The grab's rams need an end piece that guides the rod, seals it and stops the piston.

All depths run inward from the barrel's end face. The barrel is 110 mm outside. It has an M95x2 thread for 29 mm, and a 90 mm bore from 39 mm on. A 10 mm oil port opens into that bore at 69 mm and must never be covered. The piston must stop at 76 mm. The rod is 50 mm, ground and chromed. Outside the barrel there are only 16 mm before the rod's eye arrives.

Oil stands behind it at 350 bar. With the shells off, the piston can push against it with 223 kN. The rod comes back covered in wet stone dust. A fitter must be able to unscrew it. 400 a year.

It is a round part full of grooves that must not score the rod, so I turn it from ductile iron.

A 14 mm collar of 110 mm diameter rests on the barrel's end, and the M95x2 thread behind it takes the 223 kN. Further in, an 89.9 mm land carries the groove for an O-ring and its back-up ring. The last 14 mm are cut down to 76 mm, so that oil from the port passes round the nose, whose end stops the piston at 76 mm.

The bore is 50.5 mm and does not touch the rod. A groove 20 mm wide holds a guide band at the inner end, two 8 mm grooves hold rod seals, and a stepped groove at the mouth holds a wiper against the dust. Two 8 mm holes in the outer face take a face spanner.

CAD program (CadQuery, mm):

```python
"""Gland. Z = 0 is the pin at the barrel's far end; the barrel's end face lies at z = -454, and depths into the barrel run toward +Z."""

from math import cos, radians, sin, tan
import cadquery as cq


def polar(r, angle):
    return r * cos(radians(angle)), r * sin(radians(angle))


DRILL_POINT = 118
BORE, BARREL_D, ROD_D, STROKE = 90, 110, 50, 250
HEAD_SPIGOT = -83
PISTON_LENGTH = 45
GLAND_NOSE = HEAD_SPIGOT - PISTON_LENGTH - STROKE
BARREL_END, GLAND_END, GLAND_THREAD, GLAND_THREAD_TOP = -454, -468, (95, 2), -422


def steps(*lengths, chamfer=1, inside=False):
    """A turned contour (d, z) from lengths (d, from, to); its ends and its shoulders' edges are chamfered."""
    way, rows = -1 if inside else 1, []
    for k, (d, start, end) in enumerate(lengths):
        before = way * (d - lengths[k - 1][0]) > 2 * chamfer if k else True
        after = way * (d - lengths[k + 1][0]) > 2 * chamfer if k + 1 < len(lengths) else True
        rows += [(d - 2 * way * chamfer, start), (d, start + chamfer)] if before else [(d, start)]
        rows += [(d, end - chamfer), (d - 2 * way * chamfer, end)] if after else [(d, end)]
    return rows


def turned(outside, inside):
    """The solid between two turned contours, revolved about Z."""
    points = [(d / 2, z) for d, z in [*outside, *inside[::-1]]]
    return cq.Workplane("XZ").polyline(points).close().revolve(360, (0, 0, 0), (0, 1, 0))


def ring(outside, inside, start, end):
    return turned([(outside, start), (outside, end)], [(inside, start), (inside, end)])


def groove(body, grooves, surface):
    """Turns grooves (floor's diameter, middle, width) into the surface of that diameter."""
    for d, z, width in grooves:
        clear = surface + (2 if d < surface else -2)
        body = body.cut(ring(max(d, clear), min(d, clear), z - width / 2, z + width / 2))
    return body


def drill(body, holes):
    """Drills holes (at, diameter, depth) toward +Z."""
    for at, d, depth in holes:
        point = d / 2 / tan(radians(DRILL_POINT / 2))
        body = body.cut(
            cq.Workplane("XZ", origin=at)
            .polyline([(0, -2), (d / 2, -2), (d / 2, depth), (0, depth + point)])
            .close()
            .revolve(360, (0, 0, 0), (0, 1, 0))
        )
    return body


GLAND_OUTSIDE = steps(
    (BARREL_D, GLAND_END, BARREL_END),
    (GLAND_THREAD[0], BARREL_END, GLAND_THREAD_TOP),
    (BORE - 0.1, GLAND_THREAD_TOP, GLAND_NOSE - 14),
    (BORE - 14, GLAND_NOSE - 14, GLAND_NOSE),
)
GLAND_INSIDE = steps((ROD_D + 0.5, GLAND_END, GLAND_NOSE), inside=True)
GLAND_RELIEF, GLAND_RING_GROOVE = (GLAND_THREAD[0] - 3, BARREL_END + 2, 4), (BORE - 5.6, GLAND_NOSE - 21, 6)
ROD_BAND_GROOVE, WIPER_GROOVE = (ROD_D + 3, GLAND_NOSE - 16, 20), (ROD_D + 8, GLAND_END + 4.5, 5)
WIPER_MOUTH = (ROD_D + 5.5, GLAND_END + 1, 4)  # with the groove, a housing to ISO 6195 type A
ROD_SEAL_GROOVES = [(ROD_D + 10, GLAND_NOSE - z, 8) for z in (42, 62)]
GLAND_HOLES = [((*polar(43, a), GLAND_END), 8, 8) for a in (90, 270)]  # for a face spanner

gland = turned(GLAND_OUTSIDE, GLAND_INSIDE)
gland = groove(gland, [GLAND_RELIEF, GLAND_RING_GROOVE], GLAND_THREAD[0])
gland = groove(gland, [ROD_BAND_GROOVE, *ROD_SEAL_GROOVES, WIPER_GROOVE, WIPER_MOUTH], ROD_D)
gland = drill(gland, GLAND_HOLES)

result = gland
```
